This link joins the shoulder and elbow joints of a small robot arm, and the arm's cables run inside it.

- Both joints end in the same port on one common axis. The ports' shoulders face each other, 252 mm apart.
- Each port: shoulder 102 mm across; spigot 93.9 mm across and 9 mm long. Ten radial M4 threads lie 5.0 mm from the shoulder, from 18° in steps of 36°. A 3 mm dowel stands out radially at 0°, 3 mm from the shoulder. The two dowels are in line.
- A gasket needs 1 mm beyond each spigot's end.
- Three loose 2.2 mm leads pass through the middle and twist a little.
- Bending or twisting up to 160 N·m, reversing.
- The outside is in view, splashed and wiped; no screw head may stand out.
- 1,500 a year, as light as is sensible.

The link must be hollow, stiff and smooth, with a true seat at each end. A356, gravity die cast round a core, gives that shape near to size. The core needs no draft, so the long straight bore keeps an even wall. The sockets are bored afterwards.

Each socket is 94 mm across and 10 mm deep, which leaves the gasket its 1 mm. The collar round it is 102 mm, flush with the port. Its countersinks lie 5.1 mm from the end, 0.1 mm farther than the threads, so the screws pull the shoulders together. A round-ended slot, 3.03 mm wide, takes each dowel.

Between the collars the link narrows to a 70 mm tube with 4 mm walls. Its section modulus is 13 cm³, so 160 N·m bends it at about 12 MPa. Large radii lead from tube to collar. A shallow groove runs round each collar.

The model, in FreeCAD:

```python
"""Upper arm. z runs along the link from the shoulder joint's axis, so the two ports' shoulders lie at z = 54 and 306; x points to the dowels, at 0 degrees."""

import math
import FreeCAD as App
import Part
from FreeCAD import Vector

CLEAR = {2: 2.4, 2.5: 2.9, 3: 3.4, 4: 4.5, 5: 5.5, 6: 6.6}
LEAD_IN = 0.5  # chamfer on bores, pilots and spigots
UPPER_ARM = 360
SPIGOT_GAP = 1
CLOCK_SLOT = (3.03, 5)

# The large size of joint
BARREL_R = 53
PORT = 54  # joint axis to the port's shoulder
PORT_R = 51
RING_SCREW = 4
RING_COUNT = 10
RING_AT = 5.1  # shoulder to the row of screws
SPIGOT_R = 47
SPIGOT = 9
SOCKET = SPIGOT + SPIGOT_GAP

ARM_WALL = 4
ARM_R, ARM_COLLAR, ARM_FLARE = 35, 13, 38
ARM_SEAM = (11, 1.3, 1.2)  # round each collar: from its end, wide, deep


def revolved(points, rounds=None):
    """A closed half section (r, z), revolved about z; rounds gives the radius at some of its corners."""
    rounds = rounds or {}
    corners = [Vector(r, 0, z) for r, z in points]
    bends = []  # each corner's start, middle and end
    for i, corner in enumerate(corners):
        if points[i] in rounds:
            radius = rounds[points[i]]
            back = (corners[i - 1] - corner).normalize()
            ahead = (corners[(i + 1) % len(corners)] - corner).normalize()
            half = back.getAngle(ahead) / 2
            reach = radius / math.tan(half)
            middle = corner + (back + ahead).normalize() * (radius / math.sin(half) - radius)
            bends.append((corner + back * reach, middle, corner + ahead * reach))
        else:
            bends.append((corner, None, corner))
    edges = []
    for i, (start, middle, end) in enumerate(bends):
        edges.append(Part.makeLine(bends[i - 1][2], start))
        if middle is not None:
            edges.append(Part.Arc(start, middle, end).toShape())
    return Part.Face(Part.Wire(edges)).revolve(Vector(0, 0, 0), Vector(0, 0, 1), 360)


def row_of(r, z):
    """The row of radial screws that joins two modules."""
    outward = App.Placement(Vector(r, 0, z), App.Rotation(Vector(0, 1, 0), 90))
    return [App.Placement(Vector(0, 0, 0), App.Rotation(Vector(0, 0, 1), (k + 0.5) * 360 / RING_COUNT)) * outward
            for k in range(RING_COUNT)]


def socket_holes(z):
    """Countersunk holes for the joint screws."""
    r, depth = CLEAR[RING_SCREW] / 2, PORT_R - SPIGOT_R + 1
    sink = 2.24 * RING_SCREW + 0.4  # countersink's diameter
    cutter = revolved([(0, 0.2), (sink / 2 + 0.2, 0.2), (r, r - sink / 2), (r, -depth), (0, -depth)])
    return [cutter.transformed(place.toMatrix()) for place in row_of(PORT_R, z)]


def clock_slot(mouth, way):
    """Through a socket's wall, for the spigot's dowel; way points into the socket."""
    wide, deep = CLOCK_SLOT
    x, y = SPIGOT_R - 1, wide / 2
    outer, inner = mouth - way * deep, mouth + way * (deep - y)
    sides = Part.makePolygon([Vector(x, y, inner), Vector(x, y, outer), Vector(x, -y, outer), Vector(x, -y, inner)])
    round_end = Part.Arc(Vector(x, -y, inner), Vector(x, 0, mouth + way * deep), Vector(x, y, inner)).toShape()
    face = Part.Face(Part.Wire(sides.Edges + [round_end]))
    return face.extrude(Vector(BARREL_R - SPIGOT_R + 1, 0, 0))


ARM_ENDS = (PORT, UPPER_ARM - PORT)


def upper_arm_shape(inside):
    """The waisted outside, or the cored room."""
    wall, (low, high) = ARM_WALL * inside, ARM_ENDS
    collar = SPIGOT_R - 2 if inside else PORT_R
    flare = [(collar, ARM_COLLAR + 0.5 * wall), (ARM_R - wall, ARM_FLARE - 0.25 * wall)]
    edge = [(r, low + d) for r, d in flare] + [(r, high - d) for r, d in flare[::-1]]
    return revolved([(0, low), (collar, low), *edge, (collar, high), (0, high)], dict(zip(edge, (8, 40, 40, 8))))


def socket_room(mouth, way):
    """From the socket's floor out to its mouth."""
    return revolved([(0, mouth + way * SOCKET), (SPIGOT_R, mouth + way * SOCKET),
                     (SPIGOT_R, mouth + way * LEAD_IN), (SPIGOT_R + LEAD_IN, mouth), (0, mouth)])


def seam(mouth, way):
    start, wide, deep = ARM_SEAM
    base, axis = Vector(0, 0, mouth + way * start), Vector(0, 0, way)
    return Part.makeCylinder(BARREL_R, wide, base, axis).cut(Part.makeCylinder(PORT_R - deep, wide, base, axis))


arm = upper_arm_shape(False).cut(upper_arm_shape(True))
for mouth, way in zip(ARM_ENDS, (1, -1)):
    arm = arm.cut(socket_room(mouth, way))
    arm = arm.cut(seam(mouth, way))
    arm = arm.cut(clock_slot(mouth, way))
    arm = arm.cut(socket_holes(mouth + way * RING_AT))

result = arm.removeSplitter()
Part.show(result)
```
